A sliding stop block runs in an open-topped slot in the robot's base. Please design the piece that keeps it from lifting out.

Take the middle of the slot's front edge as datum. The slot is 26 mm wide, front to back, and runs the full 492 mm of its housing. The block's bar is 160 mm long, lies 0.3 mm under the housing's top face and slides 86 mm each way. Four M6 threads lie 37 mm behind the datum, at 70 and 210 mm to either side. The housing ends 49 mm behind the datum.

In a crash the block is struck with 120 kN, about 1 mm off the buffer's line, which can lift one end of the bar with some 750 N. The place is dusty and sometimes washed down. We build 400 robots a year.

The bar's ends travel to 166 mm either side of the middle, so the strip must cover at least 332 mm. I make it 450 mm long, which also takes in the outer screws at ±210 mm and stays inside the housing.

It is a flat piece, laser-cut from 4.76 mm S235 and zinc-plated against the wet. Its 42 mm width runs from 6 mm behind the slot's front edge to 1 mm short of the housing's back, so it overlaps the bar by almost 20 mm.

The lift of 750 N acts about 20 mm in front of the screws. That is 15 N m, or some 40 MPa if 100 mm of strip shares it, so plain steel is enough. Four 6.6 mm holes take the M6 screws, and the corners are rounded to 5 mm for the fitters' hands.

CAD program (OpenSCAD, mm):

```openscad
// Stop strip. The origin lies on the axis that the robot turns about, 366 mm in front of the brief's datum; y runs to the back, and z = 0 is the underside, on the housing's top face.

$fn = 96;

PLATE_T = 4.76;
CLEAR_M6 = 6.6;
STOP_STRIP = [450, 372, 414];  // length, from y, to y
STRIP_SCREWS = [for (x = [-210, -70, 70, 210]) [x, 403]];
CORNER_R = 5;

module pierce(points, d) {
    for (p = points)
        translate(p) circle(d = d);
}

module stop_strip_outline() {
    length = STOP_STRIP[0];
    y0 = STOP_STRIP[1];
    y1 = STOP_STRIP[2];
    difference() {
        translate([0, (y0 + y1) / 2])
            offset(r = CORNER_R)
                square([length - 2 * CORNER_R, y1 - y0 - 2 * CORNER_R], center = true);
        pierce(STRIP_SCREWS, CLEAR_M6);
    }
}

linear_extrude(height = PLATE_T)
    stop_strip_outline();
```
